This piece links a gimbal's pan shaft to the two upright arms that hold its camera head. Its top face is the datum, centred on the pan axis.

- The shaft has a 34 mm flange with a pilot just under 16 mm wide and 3 long, and four M2.5 threads on a 27 mm circle.
- The arms' inner faces stand 79 mm apart. Each has two countersunk M2.5 holes, 7 mm either side of the middle and 3.5 mm below the datum.
- The head tilts about an axis 62 mm below the datum. Looking up, it rises to 7.7 mm below the datum within 20 mm of the pan axis fore and aft; near the middle, stay inside both limits.
- A 3 mm cable comes down the shaft and must reach one arm.
- In a landing the 0.47 kg head pushes fore and aft at its tilt axis with 40 g, 184 N.
- 400 a year; salt spray.

The landing load twists this piece: 184 N × 58.5 mm, from the tilt axis up to the arm screws, is 10.8 N m. Each end passes half of it through two screws 14 mm apart, about 385 N per screw. It acts across the screws. A stainless M2.5 screw clamps with about 1 kN, so friction holds at most some 200 N of it and the screw takes the rest in shear. Even the whole 385 N on its 3.4 mm² is only 113 MPa, and an A4-70 screw yields in shear at about 260 MPa. The screws are still drawn up hard, to keep their countersunk heads seated in the arms, and the threads run 8.5 mm deep into the ends.

It is milled from 6061-T6 plate and anodised. At 7 mm thick it stays at least 0.7 mm clear of the raised head. A 36 mm disc backs the shaft's flange, and 24 mm wide limbs run out to the arms, with 6 mm radii where they meet.

A 16 mm bore takes the pilot. The four flange screws come from below in 5 mm counterbores, so their heads are sunk away from the head. The cable lies in a slot 4 mm wide, milled half through from the underside and only on the side where it is needed.

CAD program (CadQuery, mm):

```python
"""Bridge. Its top lies on z = 0."""

import cadquery as cq

BRIDGE_Z = (55, 62)
BRIDGE_R = 18
PAN_PILOT = 16
PAN_FLANGE_PCD = 27
LEAD_IN = 0.3
YOKE_Y = (39.5, 43.5)
YOKE_ARM_TOP = 12
YOKE_SCREW_X = 7

BRIDGE_T = BRIDGE_Z[1] - BRIDGE_Z[0]

arms = cq.Workplane("XY").rect(2 * YOKE_ARM_TOP, 2 * YOKE_Y[0]).extrude(-BRIDGE_T)

bridge = (
    cq.Workplane("XY")
    .circle(BRIDGE_R)
    .extrude(-BRIDGE_T)
    .union(arms)
    .edges("|Z")
    .filter(lambda e: 1 < abs(e.Center().y) < BRIDGE_R)
    .fillet(6)
)

bridge = (
    bridge.faces(">Z")
    .workplane(origin=(0, 0, 0))
    .cskHole(PAN_PILOT, PAN_PILOT + 2 * LEAD_IN, 90)
    .faces("<Z")
    .workplane(origin=(0, 0, 0))
    .polarArray(PAN_FLANGE_PCD / 2, 45, 360, 4)
    .cboreHole(2.8, 5, 2.7)
)

# cable way
bridge = bridge.cut(
    cq.Workplane("XY", origin=(0, 0, -BRIDGE_T)).box(4, YOKE_Y[0], BRIDGE_T / 2, centered=(True, False, False))
)

# M2.5
for end in ("<Y", ">Y"):
    bridge = (
        bridge.faces(end)
        .workplane(origin=(0, 0, -BRIDGE_T / 2))
        .pushPoints([(-YOKE_SCREW_X, 0), (YOKE_SCREW_X, 0)])
        .hole(2.5, 8.5)
    )

result = bridge
```
